We need the axle for a two-axle model railcar: two on each car, 40,000 a year. All positions are from its middle, to both sides alike.

It turns in plastic slots 2.2 mm wide, which support it from 4.2 to 6.05. A plastic gear with a 1.98 mm bore, 6.8 mm long, is pressed on the middle, and has to get there from one end. Wheels with 1.78 mm bores are pressed on from 6.25 to 10.05, and a spacing gauge sets their distance. The bores of gear and wheels are moulded to ±0.035 mm. The axle shouldn't stick out of them.

When a child leans on the roof with 50 N, a wheel takes up to 14 N at 8.65. Rooms can be damp, and there is no plating step to spare.

Bending comes first: 14 N acts 4.45 mm outside the slot's inner end, so the moment is 62.3 N mm. On a 2 mm shaft that is 79 MPa, easy for stainless steel, which also needs no plating against damp.

The middle is 2.0 mm thick, for the gear and the slots. The ends are 1.8 mm, so the gear slides freely over them and only grips in the middle. Both seats are 0.02 mm larger than their bores.

That isn't enough for moulded bores: the widest are 0.015 mm larger than their seats, and on plain seats gear or wheels would slip. So both seats have fine straight knurls, rolled on after heading, that stand 0.08 mm higher on the diameter: 2.08 mm across up to 3 mm from the middle, and 1.88 mm across from 6.5 to 9.5. They overlap the widest bores by 0.065 mm, and the gear's narrowest bore, 1.945 mm, still passes over the outer ones. The program draws the knurls as smooth bands across their crests.

Between them a short cone runs from 5.85 to 6.15. It ends 0.1 mm before the wheel's hub, so the gauge and not a shoulder decides where the wheel stops. The axle is 20.1 mm long, flush with the wheels' outer faces, and its ends taper over 0.2 mm to start the hubs.

Cut wire with the ends extruded on a header and the knurls rolled on gives this shape without turning.

CAD program (CadQuery, mm):

```python
"""Axle."""

import cadquery as cq

PLAY = 0.1
TYRE_W = 2.8
BACK_TO_BACK = 14.5
AXLE_D = 2
SEAT_D = 1.8
AXLE_POINT = 0.2
KNURL_RISE = 0.08  # on the diameter; fine straight knurls, drawn as smooth bands across their crests
GEAR_KNURL = 3  # to both sides of the middle
WHEEL_KNURL = 6.5, 9.5
HUB_BACK = 1
AXLE_END = BACK_TO_BACK / 2 + TYRE_W
SEAT_START = BACK_TO_BACK / 2 - HUB_BACK - PLAY
AXLE_HALF = (
    (0, AXLE_END), (SEAT_D / 2 - AXLE_POINT, AXLE_END), (SEAT_D / 2, AXLE_END - AXLE_POINT),
    (SEAT_D / 2, WHEEL_KNURL[1]), ((SEAT_D + KNURL_RISE) / 2, WHEEL_KNURL[1]),
    ((SEAT_D + KNURL_RISE) / 2, WHEEL_KNURL[0]), (SEAT_D / 2, WHEEL_KNURL[0]),
    (SEAT_D / 2, SEAT_START), (AXLE_D / 2, SEAT_START - 0.3),
    (AXLE_D / 2, GEAR_KNURL), ((AXLE_D + KNURL_RISE) / 2, GEAR_KNURL),
)

axle = (
    cq.Workplane("XZ")
    .polyline([(r, -z) for r, z in AXLE_HALF] + list(AXLE_HALF[::-1]))
    .close()
    .revolve(360, (0, 0, 0), (0, 1, 0))
)

result = axle
```
